Each limb of a transformer core is a stepped stack of loose steel sheets with a steel tie plate at front and rear. Bands hold this bundle together while the top is still open and the coil is lowered over it, and for decades after. Design one band; each limb has four, 190 mm apart. Sizes are from the limb's axis.

- Corners to enclose, in each quarter (x, y): 110, 65; 100, 79; 90, 91; 75, 103; 60, 112; and the tie plate's at 25, 130.
- The coil's inner cylinder has a bore of radius 135. Over each tie plate a strip, 32 wide and 3 thick, is driven between band and bore.
- Rods of 12 diameter are wedged against the band at the limb's sides.
- The flux induces 15.4 V in any closed turn round the limb.
- The winding outside reaches 165 °C.
- 3,600 a year.

A steel strap would be a shorted turn with 15.4 V round it, and would burn. The band is therefore resin-bonded glass tape, wound on the limb under tension and cured there. It needs no buckle. Its resin must be of class H, for 180 °C: the common tape of class F is good for only 155 °C, and the winding outside reaches 165 °C.

Drawn tight, the tape runs straight from corner to corner and presses on the edges of the five widest packets and on both tie plates. It follows no hollow, so all its tension goes into holding the stack.

The thickness of 1 comes from the room over the tie plates. The plate's face is at 130, the band's at 131 and the driven strip's at 134. The strip's corners then lie at √(16² + 134²) = 134.95, just inside the bore of 135. A band of 2 would put them at 135.9, and the strip would not go in. The band's own furthest corners are at 133.4.

The tape is built up 40 wide.

CAD program (FreeCAD, mm):

```python
"""Limb band. Glass tape drawn over the corners of the packets and the tie plates"""

import FreeCAD as App
import Part
from FreeCAD import Vector

WEB_Y = 130
STEPS = ((220, 65), (200, 79), (180, 91), (150, 103), (120, 112), (90, 118))  # sheet width, half stack
TIE_W = 50
BAND_W = 40
BAND_T = 1

quarter = [*((width / 2, depth) for width, depth in STEPS[:-1]), (TIE_W / 2, WEB_Y)]
half = quarter + [(-x, y) for x, y in reversed(quarter)]
points = [Vector(x, y, -BAND_W / 2) for x, y in half + [(-x, -y) for x, y in half]]
hull = Part.Face(Part.makePolygon(points + points[:1]))
outer = hull.makeOffset2D(BAND_T, join=2)  # sharp corners

height = Vector(0, 0, BAND_W)
result = outer.extrude(height).cut(hull.extrude(height))
Part.show(result)
```
